- Inner half of a small UAV's right wing, fixed for good to fuselage and outer panel.
- Datum: x from the leading edge, y from the aircraft's centreline, z from the wing's underside.
- Fuselage side at y = 25. A pocket there spans x = 53.85 to 59.65, z = −0.15 to 2.75, 4.65 mm deep.
- Outer panel from y = 213.5: flat underside, 5.6 mm thick, chord 64.5 mm.
- Two 3 mm carbon tubes run through at x = 12.5 and 29, z = 2.8.
- Aileron: y = 84 to 213.2, turning ±20° on a 2 mm rod at x = 44.5, z = 2.8. Its nose has a 2.8 mm radius.
- The rod's crank, 7.8 mm wide, swings between y = 25 and 30.1, and is dropped in from above.
- A 5 g turn of the 480 g aircraft brings 1.8 N m to the root; the tubes can carry it.
- Printers take 250 mm.
- 200 a year, outdoors, up to 60 °C when parked.

The tubes take the bending, so this panel only has to hold its shape and pass air load into them. PETG skins of 0.6 mm do that, with four hollow cells between webs. It prints on its flat underside with the strands along the span, and the upper skin bridges from web to web.

The spar bores are 3.2 mm, with sloped roofs because they lie flat in the print. The fixed part ends 0.4 mm ahead of the aileron's nose.

At the root, a window 10.4 mm long lets the crank in from above and gives it room to swing. Right beside it, 8 mm of bore is reamed to 2.05 mm, since play there shows at the aileron; farther out the bore is 2.3 mm, so the rod doesn't bind. A tenon of 5.5 × 2.6 mm enters the fuselage's pocket and ties down the rear of the root, which the spars don't reach.

The part in CadQuery (millimetres):

```python
"""Right inner wing."""

import cadquery as cq

LEFT = (0, -1, 0)
RIGHT = (0, 1, 0)
SKIN = 0.6  # skin of wings and tail, three layers
FIT = 0.15  # a side, in glued and slid joints
HINGE_GAP = 0.4  # ahead of a control surface
LEAD_IN = 0.4
BOX = (25, 0, 25, 5, 3.5, 3.5)
HALF = BOX[0]
CHORD = 64.5
WING_T = 5.6
ROOT_CHORD = 61
AILERON_AT = 44.5  # hinge behind the leading edge
AILERON_Y = 83.7
WING_SEAM = 213.5
WINDOW_L, WINDOW_Y = 10.4, 30.4  # root window for the aileron crank
ROOT_BEARING_L = 8
ROOT_TENON_FROM, ROOT_TENON_TO, ROOT_TENON_T, ROOT_TENON_Y = 54, 59.5, 2.6, 20.5  # ties the rear of the wing's root to the fuselage
GROOVE_W, GROOVE_DEPTH = 0.4, 0.2  # the lines under the spars
SPAR_ATS = (12.5, 29)
SPAR_D = 3
WING_CELLS = ((1.8, 10), (15, 20.3), (21.2, 26.5), (31.5, 40.4))  # from, to behind the leading edge
ROD_D = 2
ROD_BORE = ROD_D + 2 * FIT
ROD_BEARING = 2.05


def block(x0, x1, y0, y1, z0, z1):
    return cq.Workplane("XY").box(x1 - x0, y1 - y0, z1 - z0, centered=False).translate((x0, y0, z0))


def bore(body, start, way, d, length, lead):
    """A hole from start, with a lead-in at its mouth."""
    start, way = cq.Vector(*start), cq.Vector(*way)
    hole = cq.Solid.makeCylinder(d / 2, length, start, way)
    mouth = cq.Solid.makeCone(d / 2 + lead, d / 2, lead, start, way)
    return body.cut(cq.Workplane(obj=hole)).cut(cq.Workplane(obj=mouth))


def at_y(y, x=0, z=0):
    return cq.Workplane("XZ", origin=(x, y, z))


def wing_section(y):
    return (
        at_y(y)
        .moveTo(0, 2)
        .spline([(2.2, 4.4), (5, 5.25), (10, WING_T)], tangents=[(0, 1), (1, 0)], includeCurrent=True)
        .lineTo(AILERON_AT + 1.5, WING_T)
        .threePointArc((56, 4), (CHORD, 1.1))
        .lineTo(CHORD, 0)
        .lineTo(1.2, 0)
        .threePointArc((0.33, 0.9), (0, 2))
        .close()
    )


def wing_cells(y):
    """Four hollow cells between the skins and the webs."""
    (front, back), *others = WING_CELLS
    cells = [
        at_y(y)
        .polyline([(front, SKIN), (back, SKIN), (back, WING_T - SKIN - 0.4), (front + 3, WING_T - SKIN - 0.4), (front, 1.8)])
        .close()
        .extrude(-WING_SEAM)
    ]
    for front, back in others:
        cells.append(block(front, back, y, y + WING_SEAM, SKIN, WING_T - SKIN))
    return cells


def bore_roof(r):
    """A bore that lies in the print is roofed by two slopes and a short bridge."""
    return [(-r * 0.7, r * 0.7), (r * 0.7, r * 0.7), (r * 0.41, r), (-r * 0.41, r)]


def spar_bore(y, at):
    r = SPAR_D / 2 + 0.1
    roof = bore_roof(r)
    profile = cq.Sketch().circle(r).polygon(roof + roof[:1]).clean()
    return at_y(y, at, WING_T / 2).placeSketch(profile).extrude(-WING_SEAM)


WING_BACK = AILERON_AT - WING_T / 2 - HINGE_GAP

wing = (
    wing_section(HALF)
    .extrude(-(WING_SEAM - HALF))
    .cut(block(ROOT_CHORD, CHORD + 1, HALF - 1, WING_SEAM + 1, -1, WING_T + 1))
    .cut(block(WING_BACK, CHORD + 1, AILERON_Y, WING_SEAM + 1, -1, WING_T + 1))
    .cut(block(AILERON_AT - WINDOW_L / 2, AILERON_AT + WINDOW_L / 2, HALF - 1, WINDOW_Y, -1, WING_T + 1))
    .union(block(ROOT_TENON_FROM, ROOT_TENON_TO, ROOT_TENON_Y, HALF, 0, ROOT_TENON_T))
    .faces("<Y")
    .edges()
    .chamfer(LEAD_IN)
)
for cell in wing_cells(WINDOW_Y + 2):
    wing = wing.cut(cell)
wing = wing.cut(block(AILERON_AT + 2.3, 54, WINDOW_Y + ROOT_BEARING_L, AILERON_Y, SKIN, 3.6))
for at in SPAR_ATS:
    wing = wing.cut(spar_bore(HALF, at))
    wing = bore(wing, (at, HALF, WING_T / 2), RIGHT, SPAR_D, 1, LEAD_IN)
    wing = wing.cut(block(at - GROOVE_W / 2, at + GROOVE_W / 2, HALF, WING_SEAM, 0, GROOVE_DEPTH))
wing = bore(wing, (AILERON_AT, AILERON_Y, WING_T / 2), LEFT, ROD_BORE, AILERON_Y - WINDOW_Y - ROOT_BEARING_L, LEAD_IN)
wing = bore(wing, (AILERON_AT, WINDOW_Y + ROOT_BEARING_L, WING_T / 2), LEFT, ROD_BEARING, ROOT_BEARING_L, (ROD_BORE - ROD_BEARING) / 2)

result = wing
```
